On a pipe crawler the large wheels stand well out from the hull. This part joins such a wheel to its axle and turns with it.

Distances run outward from the crawler's middle plane.
- Axle: 15 mm seat from 79 to 97, with a round-ended 5 mm key, 16 mm long, centred at 88 and standing 2 mm proud.
- Wheel disc: inner face at 100, with a 15 mm spigot reaching in to 97 and four 5.5 mm holes on a 31 mm circle. The wheel's centre bolt clamps the disc to the axle's end.
- Fixed seal housing round the axle: 41 mm across up to 67, then 36 mm up to 77.5. Grit must be kept from its seals.
- Radius free to 55 mm.
- Torque: 16 N m when one wheel has all the grip.
- Wet, gritty sewage; 240 a year.

Aluminium bar, 44 mm across, is turned to a 32 mm long sleeve and anodised against sewage. Its 15 mm bore has a broached keyway. At 16 N m the key pushes with 16 / 0.0075 = 2.1 kN on about 2 × 11 mm, or 97 MPa, which this alloy stands.

The inner end is opened to 37.5 mm for 11 mm. It reaches over the fixed seal housing with a 0.75 mm gap all round, so grit must pass a narrow turning slot before it meets a seal. The bore begins at 79.15, just clear of the axle's shoulder, so the centre bolt clamps the wheel disc on the axle's end and not this part on the shoulder.

Four blind M5 threads, 11.5 mm deep, take the wheel disc on its 31 mm circle. The 44 mm outside leaves 4 mm of wall beside them. A shallow groove runs round the outside near the inner end.

CAD program (build123d, mm):

```python
"""Red spacer."""

import math
from build123d import *

UP = (0, 0, 1)
PITCH = {1.6: 0.35, 2: 0.4, 2.5: 0.45, 3: 0.5, 4: 0.7, 5: 0.8, 6: 1}  # ISO 261 coarse
LEAD = 0.4  # lead-in of seats and shaft ends
END_FLOAT = 0.15
KEYWAYS = {5: (3, 2.3), 3: (1.8, 1.4)}  # DIN 6885 key: depth in the shaft and in the hub
TYRE_X = 119
RIM_W = 38
RIM_PCD = 31
RIM_X = TYRE_X - RIM_W / 2
SPACER_D, SPACER_X, SPACER_GROOVE = 44, 68, (74, 75.1)
HUB_D = 15
KEY_W = 5
HUB_X = 79
BOSS_NOSE_D = 36


def at(point, z, x=None):
    """A place with its z axis, and its x axis if that matters."""
    return Location(Plane(point, x_dir=x, z_dir=z))


def section(points):
    """Half section of a turned shape, from (diameter, z) corners."""
    with BuildSketch(Plane.XZ) as half:
        with BuildLine():
            Polyline([(d / 2, z) for d, z in points], close=True)
        make_face()
    return half.sketch


def turned(points):
    with BuildPart() as piece:
        revolve(section(points), Axis.Z)
    return piece.part


def holes(points, out, steps, lead=0):
    """Holes in a face that looks along out, from (diameter, depth) corners."""
    d = steps[0][0]
    mouth = [(d + 2 * lead, 0), (d, lead)] if lead else [(d, 0)]
    corners = [(0, 0), *mouth, *steps, *([(0, steps[-1][1])] if steps[-1][0] else [])]
    tool = turned([(d, -deep) for d, deep in corners])
    with Locations(*[at(p, out) for p in points]):
        add(tool, mode=Mode.SUBTRACT)


def tapped(points, out, m, deep):
    """Blind threads, with the tap drill two pitches deeper."""
    core, floor = m - PITCH[m], deep + 2 * PITCH[m]
    holes(points, out, [(m, deep), (core, deep), (core, floor), (0, floor + 0.3 * core)])


def keyway_top(d, width=KEY_W):
    return d / 2 + KEYWAYS[width][1]


def keyway(d, width=KEY_W):
    """DIN 6885 keyway through a hub along z, on its +x side."""
    with Locations((keyway_top(d, width) / 2, 0, 0)):
        Box(keyway_top(d, width), width, 300, mode=Mode.SUBTRACT)


def polar(radius, angle):
    return radius * math.cos(angle), radius * math.sin(angle)


def circle_points(pcd, count=4):
    return [polar(pcd / 2, 2 * math.pi * (k + 0.5) / count) for k in range(count)]


def bore(d, z0, z1, lead=LEAD):
    """Corners of a through bore with a lead-in at each end, from z1 down to z0."""
    return [(d + 2 * lead, z1), (d, z1 - lead), (d, z0 + lead), (d + 2 * lead, z0)]


def rod(d, z0, z1, lead=LEAD):
    """Corners of an outside diameter with both edges broken, from z0 up to z1."""
    return [(d - 2 * lead, z0), (d, z0 + lead), (d, z1 - lead), (d - 2 * lead, z1)]


LABYRINTH_D, HUB_START = BOSS_NOSE_D + 1.5, HUB_X + END_FLOAT

outside, (near, far) = rod(SPACER_D, SPACER_X, RIM_X, 0.8), SPACER_GROOVE
with BuildPart() as spacer:
    revolve(section([*outside[:2], (SPACER_D, near), (SPACER_D - 1, near), (SPACER_D - 1, far), (SPACER_D, far), *outside[2:],
                     *bore(HUB_D, HUB_START, RIM_X, 0.3), (LABYRINTH_D, HUB_START), (LABYRINTH_D, SPACER_X)]), Axis.Z)
    keyway(HUB_D)
    tapped([(*p, RIM_X) for p in circle_points(RIM_PCD)], UP, 5, 11.5)

result = spacer.part
```
